Inside a robotic mower, the cutting deck hangs on two parallel arms and moves up and down through a hole in the floor. You are designing the part that ties this to the floor. Datum: the cutter's axis, at the floor's upper face.

- Floor: 94 mm hole; 3.9 mm thread-forming screws, each with an O-ring under its head, reach 10 mm up through six places on a 116 mm circle, at 30° from straight left and every 60° from there, and two more 108 ahead, 44 to each side. These holes must stay watertight.
- Bellows: its outer rim, radius 50.1 to 52.4, lies in the floor and must be pressed at 1 mm height, evenly.
- Arms: outer faces 35 mm each side; they turn on 5 x 80 mm pins, 143 ahead, 34 and 56 high.
- Height cam: axis 96 ahead, foot at height 4, 8 mm bore. Its 4 mm wide stop lug sweeps to radius 29.5 and must be limited to 120° of turn, 60° to each side of straight left.

A hard jolt puts 190 N on each pin, fore and aft. Dry inside, -10 to 50 °C. 150,000 a year.

The pins and the cam set the cutting height together, so I put them on one moulding, in nylon with 30% glass. It is injection moulded with a slide from each side for the pin holes.

A ring with a 95 mm bore and a 3 mm plate lets the deck through. Inside the bellows' rim its underside is cut back by 0.4 mm, so that it presses only the rim, and a rib 5 mm high runs round on top so that the pressure doesn't fade between the screws. Small feet at the screws set the 1 mm height. The O-rings under the screws' heads keep the holes watertight. The screw bosses are closed on top, so nothing comes through along a thread; alone that wouldn't do, as water could still creep out under a foot.

Two cheeks, joined by a wall in front, hold the pins in 4.92 mm holes, a press fit. They stand at least 0.5 mm off the arms. About 3.3 mm thick at the upper pin, each takes 95 / (5 x 3.3) = 6 MPa in a jolt.

A 7.7 mm peg centres the cam, and two blocks 3 mm high stop its lug after 120°.

CAD program (FreeCAD, mm):

```python
"""Deck bracket. Its ribbed ring clamps the bellows' rim; it carries the arms and the cam.

The datum, the cutter's axis at the floor's upper face, lies at (-73, -182, 81) here; ahead is -y, and left is +x.
"""

import math
import FreeCAD as App
import Part
from FreeCAD import Vector


def tan(degrees):
    return math.tan(math.radians(degrees))


def on_circle(radius, degrees, centre=(0, 0)):
    return centre[0] + radius * math.cos(math.radians(degrees)), centre[1] + radius * math.sin(math.radians(degrees))


TUB_WALL = 4
WALL = 3
WALL_CORNER = WALL / 2
RIB_CORNER = 1  # at the roots of ribs and bosses, and in walls of 2
RIB_DRAFT = 0.6
CASE_PILOT = 3.2
CASE_BOSS = 8
# sketch planes: (y, z) along +x, and (x, z) along -y
SIDE = App.Placement(Vector(0, 0, 0), App.Rotation(Vector(1, 1, 1), 120))
FRONT = App.Placement(Vector(0, 0, 0), App.Rotation(Vector(1, 0, 0), 90))
DISC = (-73, -182)
DIAL = (-73, -278)
FLOOR_Z = 77
FLOOR_TOP = FLOOR_Z + TUB_WALL
OUTER_BEAD = (50.1, 52.4)
PIN_PRESS = 0.08
DIAL_STEP = 40
ARM_PIVOT_Y = -325
ARM_PIVOT_Z = (115, 137)
ARM_X = (31, 35)
ARM_PIN = (5, 80)
ARM_PLAY = 0.5  # on each side of an arm
BRACKET_SCREWS = [on_circle(58, a, DISC) for a in range(30, 360, 60)] + [(DISC[0] + x, -290) for x in (-44, 44)]
PLATE_Z = (82, 85)


def rect(x0, x1, y0, y1, r=0):
    return [(x0, y0, r), (x1, y0, r), (x1, y1, r), (x0, y1, r)]


def sketch(corners, z=0.0, on=App.Placement()):
    """The face inside an outline, at height z over a plane; a corner's third number is its radius."""
    points = [Vector(p[0], p[1], z) for p in corners]
    count, runs = len(points), []
    for k, point in enumerate(points):
        if len(corners[k]) > 2 and corners[k][2]:
            r = corners[k][2]
            into = (point - points[k - 1]).normalize()
            out = (points[(k + 1) % count] - point).normalize()
            turn = into.getAngle(out)
            reach = r * math.tan(turn / 2)
            middle = point + (out - into).normalize() * (r * (1 / math.cos(turn / 2) - 1))
            runs.append((point - into * reach, middle, point + out * reach))
        else:
            runs.append((point,))
    edges = []
    for k, run in enumerate(runs):
        if len(run) > 1:
            edges.append(Part.Arc(*run).toShape())
        edges.append(Part.makeLine(run[-1], runs[(k + 1) % count][0]))
    face = Part.Face(Part.Wire(edges))
    face.Placement = on
    return face


def prism(x0, x1, y0, y1, z0, z1, draft=RIB_DRAFT):
    """A drafted block: true to its outline at z0, narrower toward z1."""
    inset = (z1 - z0) * tan(draft)
    foot = sketch(rect(x0, x1, y0, y1), z0)
    head = sketch(rect(x0 + inset, x1 - inset, y0 + inset, y1 - inset), z1)
    return Part.makeLoft([foot.OuterWire, head.OuterWire], True, True)


def turned(corners):
    """A round body from its (radius, z) sketch."""
    return sketch(corners, on=FRONT).revolve(Vector(0, 0, 0), Vector(0, 0, 1), 360)


def peg(at, d, z0, z1, draft=RIB_DRAFT, root=0):
    """A round pin of diameter d at z0, narrower toward z1; root is the radius with which it stands on a face at z0."""
    sunk, flare = z0 - 0.5, d / 2 + root + 0.2
    foot = [(0, sunk), (flare, sunk), (flare, z0)] if root else [(0, z0)]
    pin = turned([*foot, (d / 2, z0, root), (d / 2 - (z1 - z0) * tan(draft), z1), (0, z1)])
    return pin.translated(Vector(at[0], at[1], 0))


def cylinder(at, d, z0, z1):
    return Part.makeCylinder(d / 2, z1 - z0, Vector(at[0], at[1], z0))


x, (low, high) = DISC[0], PLATE_Z
inner, top = ARM_X[1] + ARM_PLAY - (ARM_PIVOT_Z[0] - 5 - high) * tan(RIB_DRAFT), ARM_PIVOT_Z[1] + 6
cheek = [(ARM_PIVOT_Y - 11, low), (-296, low), (ARM_PIVOT_Y + 6, top, 5), (ARM_PIVOT_Y - 10, top, 1)]
plate = rect(x - 40, x + 40, ARM_PIVOT_Y - 11, DISC[1] - 20, 3)
rib = [(51.5, high - 1), (58, high - 1), (58, high), (56, high, WALL_CORNER), (55.9, high + 5), (53.5, high + 5), (53.4, high, WALL_CORNER), (51.5, high)]

# the cheeks, and the room between them, rounded on every edge but those of its opening
bracket = prism(x - inner - 4.4, x + inner + 4.4, -350, -280, low, top + 1)
bracket = bracket.common(sketch(cheek, -200, SIDE).extrude(Vector(200, 0, 0)))
room = prism(x - inner, x + inner, ARM_PIVOT_Y - 7.5, -270, high, top + 2, -RIB_DRAFT)
room = room.makeFillet(WALL_CORNER, [e for e in room.Edges if e.CenterOfMass.z < top])
bracket = bracket.cut(room)

# the plate and its ring, whose rib stays within their outline
outline = sketch(plate, low).extrude(Vector(0, 0, high + 6 - low)).fuse(cylinder(DISC, 112, low, high + 6))
ring = turned(rib).translated(Vector(DISC[0], DISC[1], 0)).common(outline)
bracket = bracket.multiFuse([
    sketch(plate, low).extrude(Vector(0, 0, high - low)),
    cylinder(DISC, 112, low, high),
]).removeSplitter()
bracket = bracket.fuse(ring).removeSplitter()

# the bosses
bracket = bracket.multiFuse([cylinder(at, 12, low, high) for at in BRACKET_SCREWS]).removeSplitter()
bracket = bracket.multiFuse([cylinder(at, CASE_BOSS, FLOOR_TOP, low) for at in BRACKET_SCREWS]).removeSplitter()
bracket = bracket.multiFuse([peg(at, CASE_BOSS, high, 93.5, root=RIB_CORNER) for at in BRACKET_SCREWS]).removeSplitter()
stops = []  # the dial's end stops
for a, y0 in ((60, 2), (60 - 3 * DIAL_STEP, -5)):
    stop = Part.makeBox(5, 3, 3, Vector(25, y0, high))
    stop.rotate(Vector(0, 0, 0), Vector(0, 0, 1), a)
    stops.append(stop.translated(Vector(DIAL[0], DIAL[1], 0)))
bracket = bracket.multiFuse([peg(DIAL, 7.7, high, high + 12, 1 * RIB_DRAFT)] + stops).removeSplitter()

# the holes
bracket = bracket.cut(cylinder(DISC, 95, low - 1, high + 1))
bracket = bracket.cut(cylinder(DISC, 2 * OUTER_BEAD[0] - 0.8, low - 1, low + 0.4))  # it presses the bellows' rim only
bracket = bracket.cut(peg(DIAL, 4, low, high + 10))
bracket = bracket.cut([peg(at, CASE_PILOT, FLOOR_TOP, 91.8) for at in BRACKET_SCREWS])
bracket = bracket.cut([Part.makeCylinder((ARM_PIN[0] - PIN_PRESS) / 2, 200, Vector(-200, ARM_PIVOT_Y, z), Vector(1, 0, 0)) for z in ARM_PIVOT_Z])

result = bracket
Part.show(result)
```
